Six places in each machine need a push-on hose connection, and I want a single part for all of them: 60,000 a year. It sits in brass bodies, in reamed holes of 5 mm, at least 5 mm deep. Take the face around the hole as datum. In two of the six places it is the round side of a 14.5 mm cylinder, with the hole square to its axis; take the crest there. Nothing may project more than 4.5 mm into the hole, since other passages start there.

The hoses are silicone, 4 mm bore, 6 or 7 mm outside. Some are pulled off by hand every day, others are tied on for good. One place is a socket only 10.5 mm wide, which also has to take an 8.5 mm sleeve round the hose. Air passes at up to 2.5 L/min, between 75 kPa of vacuum and 0.9 bar of pressure. Some of the six are in plain view.

At 60,000 a year in one size, a plain turned part pays: brass from bar, chromed because some are seen. Pressing it in saves a thread and a sealing washer in six places.

The shank is 5.04 mm, an interference of 0.04 mm in the reamed hole, and 4 mm long with a chamfered end to start it straight. A collar, 7 mm across and 1.5 mm thick, stops the press at the right depth. On the two round bodies it bears only on the crest and stands up to 0.9 mm clear at its sides; the shank still has 3 mm of full contact to seal. It also gives the hose an end to butt on, and fits the 10.5 mm socket.

The barb is 9 mm long. Its 3.9 mm tip enters the 4 mm hose freely; the 4.9 mm crest then stretches it by 22 percent, which seals without a clip. Behind the crest the neck drops to 4.3 mm, where a tie can grip. A 2.5 mm airway leaves walls of 0.7 mm at the tip and 0.9 mm at the neck.

CAD program (FreeCAD, mm):

```python
"""Nipple."""

import FreeCAD as App
import Part
from FreeCAD import Vector

BARB_L, BARB_D, BARB_NECK, BARB_TIP, AIRWAY = 9, 4.9, 4.3, 3.9, 2.5
SHANK_D = 5.04
SHANK_L = 4
COLLAR_D = 7
COLLAR_H = 1.5


def turned(*corners):
    """A round body about z through corners (diameter, z)."""
    points = [(0, corners[0][1]), *[(d / 2, z) for d, z in corners], (0, corners[-1][1])]
    outline = Part.makePolygon([Vector(x, 0, z) for x, z in points + points[:1]])
    return Part.Face(outline).revolve(Vector(0, 0, 0), Vector(0, 0, 1), 360)


def barb(root):
    """Corners of a hose barb from its root to its tip."""
    return [(d, root + z) for d, z in ((BARB_NECK, 0), (BARB_NECK, BARB_L - 4.5), (BARB_D, BARB_L - 4), (BARB_D, BARB_L - 3.5), (BARB_TIP, BARB_L))]


nipple = turned((SHANK_D - 0.4, -SHANK_L), (SHANK_D, 0.5 - SHANK_L), (SHANK_D, 0), (COLLAR_D, 0), (COLLAR_D, COLLAR_H), *barb(COLLAR_H))
airway = Part.makeCylinder(AIRWAY / 2, SHANK_L + COLLAR_H + BARB_L, Vector(0, 0, -SHANK_L))

result = nipple.cut(airway)
Part.show(result)
```
